A glowing line all round a hospital robot tells people nearby whether it is moving, waiting or in trouble, and 300 are needed a year. It fills the gap between the metal roof, whose top is 921 mm above the floor and whose edge lies 4 in from the body's outline at the sides and 6 at front and rear, and the lower edge of the lid's 3 mm wall at 933.1, flush with the body's outline of 480 x 500 with R45 corners. An LED strip, 8 high and 2.5 thick, is stuck to its inner face, and the lid's mounting blocks reach out to 225 from the middle at the sides; people lean on the lid with about 100 N, and the line is wiped with disinfectant.

It has to spread light and carry the lid's edge when people lean on it. Opal polycarbonate does both; how it stands the disinfectant is to be tested.

The section is a plain bar, 8 deep and 12 high; the last 0.1 of the gap is for adhesive to the lid. The depth serves the light: single LEDs blur into a line over 8 mm of opal material. It also gives the 3 mm wall a broad seat and still leaves 4.5 between LED strip and mounting blocks. The bar itself rests on the roof with only its inner 4 at the sides and 2 at front and rear, so the lid's wall bears outside the roof's edge. At the front its middle is 4.5 outside: 100 N there twists the bar with 450 N mm, half toward each corner. Even without the lid's help that is about 1.3 MPa and 2.4 degrees, which polycarbonate bears easily; the outer edge dips 0.3 into the 2 mm gap over the drawer front. At the rear, where the bar's ends meet, one end may take the whole twist: about 2.5 MPa, 4.8 degrees and a dip of 0.5, which the bar and the 2 mm gap there still allow.

A moulded ring of this size would need a large tool for 300 pieces. Instead, extruded bar is bent hot round a form, about 1,857 mm along its middle. The outer radius is 45 and the inner one 37, an easy bend for a bar 8 deep. The ends meet with a 1 mm gap in the middle of the rear, away from the user at the screen. The lit face has no holes or screws.

CAD program (build123d, mm):

```python
"""Light band. It stands on z = 0, the roof's top, 921 above the floor; y points to the rear."""

from build123d import *

WIDTH, DEPTH, CORNER = 480, 500, 45
BAND_HEIGHT = 12
BAND_DEPTH = 8
BAND_JOINT = 1  # at the rear


def plan(inset=0.0, z=0.0, inset_y=None):
    """The robot's rounded square, set in from the outside."""
    with BuildSketch(Plane.XY.offset(z)) as outline:
        RectangleRounded(WIDTH - 2 * inset, DEPTH - 2 * (inset if inset_y is None else inset_y), CORNER - inset)
    return outline.sketch


with BuildPart() as band:
    with BuildSketch():
        add(plan())
        add(plan(BAND_DEPTH), mode=Mode.SUBTRACT)
        with Locations((0, DEPTH / 2)):
            Rectangle(BAND_JOINT, 4 * BAND_DEPTH, mode=Mode.SUBTRACT)
    extrude(amount=BAND_HEIGHT)

result = band.part
```
